Users of a miniature air gripper have to identify it on the machine, long after the box is gone. One wide face of its body is free for this.
- Surface: flat hard-anodised aluminium, sealed with PTFE, 23.2 mm wide between the edge chamfers and 23.8 mm long
- Must carry a type name and a date that can be read at arm's length
- May add no more than 0.3 mm to the body's width
- Sees handling, traces of grease, and −35 to 80 °C
- Goes on last, by hand, without tools
- 800 a year

Self-adhesive polyester film does this without another machining set-up on the body. It stands grease and 80 °C, and at 0.1 mm thick it hardly adds to the width. Ordinary label adhesive holds poorly on the PTFE in the body's coat, so the film must be ordered with a high-tack acrylic adhesive for low-energy surfaces, and the face wiped with alcohol first. Its hold on a sealed body, with grease about and from −35 to 80 °C, is still to be tried before the labels are ordered.

The label is 20 × 11 mm, with room for two lines of print. Across the 23.2 mm flat that leaves 1.6 mm at each side, so a label put on slightly askew still stays off the chamfers. The corners have a 2.4 mm radius, since a sharp corner is the first to lift when the gripper is handled.

A plain outline like this needs only a steel-rule die, which is cheap enough for 800 a year.

CAD program (CadQuery, mm):

```python
"""Label."""

import cadquery as cq

LABEL_L = 20.0
LABEL_W = 11.0
LABEL_R = 2.4
LABEL_T = 0.1

result = (
    cq.Workplane("XY")
    .rect(LABEL_L, LABEL_W)
    .extrude(LABEL_T)
    .edges("|Z")
    .fillet(LABEL_R)
)
```
